The electronics of a plate-handling tower sit in a column behind an upright wall. This part closes the column. Datum: tower axis, x right, y back, z = 0 on the base.
- It meets the wall's left face, x = -35, y up to ±180. Screws M3 come through the wall at y = ±167, z = 30, 172 and 314; nobody can hold a nut inside.
- Base and overhang are 344 mm apart; the overhang's radius is 185 mm. They carry the load.
- The circuit board reaches x = -176, and its rounded corners reach 181.5 mm from the axis. Its sockets need openings at z = 16.5: 38 x 20 mm at y = -17, and 14 x 14 mm at y = 24.
- A snap-in switch needs 19.2 x 12.9 mm at y = 0, z = 70.
- A 42.3 mm square motor, 197 mm from the axis at 135°, hangs down to z = 301. A hood covers it from outside the column; its inside is 48 mm wide and reaches down to z = 297.
- Hands need 170 x 170 mm, facing left at z = 185. A cover over it takes M3 screws 32° to either side, at z = 110 and 260.
- Ethanol wipes; 150 a year.

The column needs a closed skin that carries nothing, so I use 1.5 mm steel sheet, laser-cut, bent, rolled and powder coated.

Its outer radius is 184 mm, which keeps it 1 mm inside the overhang's rim. Its inner radius of 182.5 mm clears the board's corners by 1 mm. The curve runs through 150°. At each end a short flat and a 105° bend lead to a 17 mm lip that lies on the wall. The sheet is 343 mm high, so 0.5 mm stays free above and below, and paint can't make it jam.

An M3 thread cut in 1.5 mm sheet would have only three turns. The ten 4.2 mm holes therefore take clinch nuts, six in the lips and four beside the service window. They also stay in place where no hand can reach.

The window spans 58°, or 186 mm along the curve, and is 180 mm high. For the motor there is a notch in the top edge, 48 mm wide and reaching down to z = 297. It leaves almost 3 mm at each side of the motor and 4 mm below.

CAD program (CadQuery, mm):

```python
"""Column back."""

from math import cos, degrees, radians, sin
import cadquery as cq

WALL_T = 8
WALL_X = -31
WALL_H = 344
SHEET, BEND_R = 1.5, 1.5
COLUMN_R, COLUMN_ARC, COLUMN_LIP, COLUMN_GAP, CLINCH_D = 184, 150, 17, 0.5, 4.2
OVERHANG_T = 23
LIP_SCREWS = [(y, z) for y in (-167, 167) for z in (30, WALL_H / 2, WALL_H - 30)]
SERVICE_Z = 185
SERVICE = (58, 180)
SERVICE_SCREWS = [(180 + a, SERVICE_Z + z) for a in (-32, 32) for z in (-75, 75)]
DRIVE_ANGLE = 135
MOTOR_L = 40
BRAKE_L = 26
HOOD_W = 52
HOOD_H = MOTOR_L + BRAKE_L + 6
HOOD_WALL = 2
SOCKETS = [(-17, 38, 20), (24, 14, 14)]  # serial and supply: y, width and height of the opening
SOCKET_Z, ROCKER, ROCKER_Z = 16.5, (19.2, 12.9), 70


def polar(r, angle):
    return r * cos(radians(angle)), r * sin(radians(angle))


def on_column(tool, angle):
    """Turn a tool made on the +x side to its direction round the column."""
    return tool.rotate((0, 0, 0), (0, 0, 1), angle)


def column_strip():
    """The bent sheet: a closed D-shaped tube, opened between its lips."""
    bend, r = 180 - COLUMN_ARC / 2, COLUMN_R - SHEET - BEND_R
    face = WALL_X - WALL_T / 2
    x = face - SHEET - BEND_R
    flat = (x - r * cos(radians(bend))) / sin(radians(bend))
    y = r * sin(radians(bend)) - flat * cos(radians(bend))
    height = WALL_H - 2 * COLUMN_GAP

    def tube(inset):
        corner, column = SHEET + BEND_R - inset, COLUMN_R - inset
        (mx, my), (ex, ey) = polar(corner, bend / 2), polar(corner, bend)
        px, py = polar(column, bend)
        return (
            cq.Workplane("XY", origin=(0, 0, COLUMN_GAP))
            .moveTo(x + corner, y)
            .threePointArc((x + mx, y + my), (x + ex, y + ey))
            .lineTo(px, py)
            .threePointArc((-column, 0), (px, -py))
            .lineTo(x + ex, -y - ey)
            .threePointArc((x + mx, -y - my), (x + corner, -y))
            .close()
            .extrude(height)
        )

    opening = (
        cq.Workplane("XY", origin=(face, 0, 0))
        .rect(4 * SHEET, 2 * (y - COLUMN_LIP))
        .extrude(WALL_H)
    )
    return tube(0).cut(tube(SHEET)).cut(opening)


def column_windows():
    """Direction, middle level, width and height of the openings for sockets, switch and motor."""
    sockets = [(180 - degrees(y / COLUMN_R), SOCKET_Z, w, h) for y, w, h in SOCKETS]
    return sockets + [(180, ROCKER_Z, *ROCKER), (DRIVE_ANGLE, WALL_H, HOOD_W - 2 * HOOD_WALL, 2 * (HOOD_H - HOOD_WALL - OVERHANG_T))]


back = column_strip()

for angle, z, w, h in column_windows():
    window = cq.Workplane("XY", origin=(COLUMN_R, 0, z)).box(10, w, h)
    back = back.cut(on_column(window, angle))

service = (
    cq.Workplane("XY", origin=(0, 0, SERVICE_Z))
    .polyline([(0, 0), *[polar(2 * COLUMN_R, 180 + k * SERVICE[0] / 2) for k in (-1, 1)]])
    .close()
    .extrude(SERVICE[1] / 2, both=True)
)
back = back.cut(service)

lip_holes = (
    cq.Workplane("YZ", origin=(WALL_X - WALL_T / 2, 0, 0))
    .pushPoints(LIP_SCREWS)
    .circle(CLINCH_D / 2)
    .extrude(-2 * SHEET)
)
back = back.cut(lip_holes)

for angle, z in SERVICE_SCREWS:
    hole = cq.Workplane("YZ", origin=(COLUMN_R, 0, z)).circle(CLINCH_D / 2).extrude(-2 * SHEET)
    back = back.cut(on_column(hole, angle))

result = back
```
